- Closes the machine side of a chain guard on a cable stripper, against fingers and thrown oil.
- Datum: x along the cable from midway between the rollers, z from the floor.
- Guard outline: tangents round circles of radius 138 at (-54, 604) and (-54, 630), and 68 at (268, 460).
- An ear of the guard, 22 wide, has its M6 screw outside that outline at (97, 734).
- That screw goes into the bearing housing, 2.5 behind the plate. A separate ring, 20 in diameter and 2.5 thick, is welded to the plate there to fill the gap.
- Passing through: a 32 diameter roller end at (-48, 632); a 25 shaft at (276.5, 470); a 32 collar at x 170 that is set between z 460 and 505; M6 nuts at (0, 600) and (0, 738).
- Flat against the plate's machine side, behind the collar: its steel bracket, x 140 to 200 and z 435 to 535, with an upright slot 11 wide and 56 high.
- M6 screws to the stand: (-60, 555), (170, 555), (220, 470).
- M6 guard screws: (-70, 481), (210, 418), (-142, 717), (-172, 567).
- Carries no machine load. 500 a year.

The plate only has to close a gap and lie flat under its screws, most of which frame members back up, so 1 mm DC01 is enough. A laser cuts outline, windows and holes in one pass. With 500 a year and this many openings, a punch tool isn't worth its price.

The outline follows the guard, with one tongue added under the ear outside it. All screw holes are 6.6 mm.

Each window leaves a few millimetres round what passes. The roller end gets 38 x 38 for its 32 mm, and the shaft 32 x 40. The adjustable collar gets a window 38 wide and 83 high, which is its 45 mm of travel plus the same 3 mm all round. Above or below the collar up to 48 mm of that window stays open, and only the bracket behind it keeps a hand out. A fingertip would still fit the bracket's 11 mm slot, so the designer of the collar and bracket is asked for a cover inside the stand: a steel flat bar 30 x 3, 82 long, with a 10.5 mm hole 30 from one end. It takes the place of the washer under the nut that clamps the collar to the bracket, and the machine must not run without it. Its long end points up while the collar is set below z 482.5, and down above that. The slot then runs at most 50.5 mm from the hole under the long end, which reaches 52, and at most 28 under the short end, which reaches 30. A bar long enough both ways would strike the nut of the screw at (170, 555). Put on the wrong way round, the bar can leave 20.5 mm of the slot open, so the instructions for setting the collar must show which way it goes. The nuts have 20 x 20, so they can be reached without taking the plate off. All windows have well-rounded corners.

The part in FreeCAD (millimetres):

```python
"""Far back plate. It lies flat: x is the brief's x, y is the brief's z, and z = 0 is the face toward the guard."""

import math
import FreeCAD as App
import Part
from FreeCAD import Vector

ANGLE = 40
STAND_REAR = -150
STAND_FRONT = 240
STAND_TOP = 575
LEG_X = STAND_FRONT - ANGLE / 2
RAIL_Z = STAND_TOP - ANGLE / 2
GUARD_T = 1.2
LIGHT_SHEET = 1
CLEARANCE = {4: 4.5, 5: 5.5, 6: 6.6, 8: 9, 10: 11, 12: 13.5}
ROLLER_PITCH = 95.25  # 3 3/4 inches
ROLLER_X = ROLLER_PITCH / 2
LOWER_Z = 632
TIES = [(0, 738), (113, 762), (0, 600)]
COUNTER_X, COUNTER_Z = STAND_FRONT + 36.5, 470  # UCP205 centre height
IDLER_X = 170
IDLER_LOWEST = 460
IDLER_TRAVEL = 45
IDLER_SLOT_Z = IDLER_LOWEST + IDLER_TRAVEL / 2
FAR_GUARD = [(-54, 604, 138), (-54, 630, 138), (268, 460, 68)]
TAB_W = 22
TAB_L = 22
TAB_HOLE = 13
GUARD_LUG_HOLE = 40
GUARD_LUG_X = STAND_REAR + ANGLE + GUARD_LUG_HOLE
FAR_TABS = [(GUARD_LUG_X, 480, "lug"), (210, 420, "leg"), (-142, 715, "finger guard"), (-172, 565, None)]
HOUSING_TAPS = [(-97, 734), (97, 734)]  # M6 threads in the housing; only the second, for the guard's ear, is used here
ROLLER_WINDOW = 38
IDLER_WINDOW = 38
TIE_WINDOW = (20, 20)
COUNTER_WINDOW = (32, 40)
BACK_SCREWS = [(-60, RAIL_Z), (170, RAIL_Z), (LEG_X, COUNTER_Z)]
X = Vector(1, 0, 0)
Z = Vector(0, 0, 1)


def runs(arcs, inset=0):
    """Start, end and outward normal of the tangent that follows each arc of a guard, belt or chain."""
    lines = []
    for (ax, az, ar), (bx, bz, br) in zip(arcs, arcs[1:] + arcs[:1]):
        a, b = Vector(ax, az, 0), Vector(bx, bz, 0)
        turn = App.Rotation(Z, math.degrees(math.acos((ar - br) / (b - a).Length)))
        out = turn.multVec(b - a).normalize()
        lines.append((a + out * (ar - inset), b + out * (br - inset), out))
    return lines


def guard_outline(arcs, inset=0):
    lines = runs(arcs, inset)
    edges = []
    for (start, end, out), following, (x, z, r) in zip(lines, lines[1:] + lines[:1], arcs[1:] + arcs[:1]):
        middle = Vector(x, z, 0) + (out + following[2]).normalize() * (r - inset)
        edges.append(Part.LineSegment(start, end).toShape())
        edges.append(Part.Arc(end, middle, following[0]).toShape())
    return Part.Wire(edges)


def tab_places(arcs, tabs):
    """The hole of each tab of a guard."""
    line = guard_outline(arcs, GUARD_T + TAB_HOLE)
    holes = []
    for x, z, _ in tabs:
        upright = Part.makeLine(Vector(x, z - TAB_L, 0), Vector(x, z + TAB_L, 0))
        holes.append(line.distToShape(upright)[1][0][0])
    return holes


FAR_TOP_START, _, FAR_TOP_NORMAL = runs(FAR_GUARD)[1]
EAR_REACH = (Vector(*HOUSING_TAPS[1], 0) - FAR_TOP_START).dot(FAR_TOP_NORMAL)


def ear_outline():
    """About its screw; the rim lies toward -x."""
    r = TAB_W / 2
    a, b = Vector(-EAR_REACH, -r, 0), Vector(0, -r, 0)
    c, d = Vector(0, r, 0), Vector(-EAR_REACH, r, 0)
    return Part.Wire([
        Part.makeLine(a, b),
        Part.Arc(b, Vector(r, 0, 0), c).toShape(),
        Part.makeLine(c, d),
        Part.makeLine(d, a),
    ])


def window(x, z, wide, high):
    box = Part.makeBox(wide, high, LIGHT_SHEET, Vector(x - wide / 2, z - high / 2, 0))
    corners = [e for e in box.Edges if e.BoundBox.ZLength > LIGHT_SHEET / 2]
    return box.makeFillet(0.4 * min(wide, high), corners)


windows = [(-ROLLER_X, LOWER_Z, ROLLER_WINDOW, ROLLER_WINDOW), (IDLER_X, IDLER_SLOT_Z, IDLER_WINDOW, IDLER_WINDOW + IDLER_TRAVEL)]
screws = HOUSING_TAPS[1:]

plate = Part.Face(guard_outline(FAR_GUARD)).extrude(Z * LIGHT_SHEET)
ear = Part.Face(ear_outline()).extrude(Z * LIGHT_SHEET)
ear.Placement = App.Placement(Vector(*HOUSING_TAPS[1], 0), App.Rotation(X, FAR_TOP_NORMAL))
plate = plate.fuse(ear).removeSplitter()

cutters = [window(*w) for w in [*windows, (COUNTER_X, COUNTER_Z, *COUNTER_WINDOW), *[(*tie, *TIE_WINDOW) for tie in TIES[::2]]]]
for hole in [Vector(x, z, 0) for x, z in BACK_SCREWS + screws] + tab_places(FAR_GUARD, FAR_TABS):
    cutters.append(Part.makeCylinder(CLEARANCE[6] / 2, LIGHT_SHEET, hole))

result = plate.cut(cutters)
Part.show(result)
```
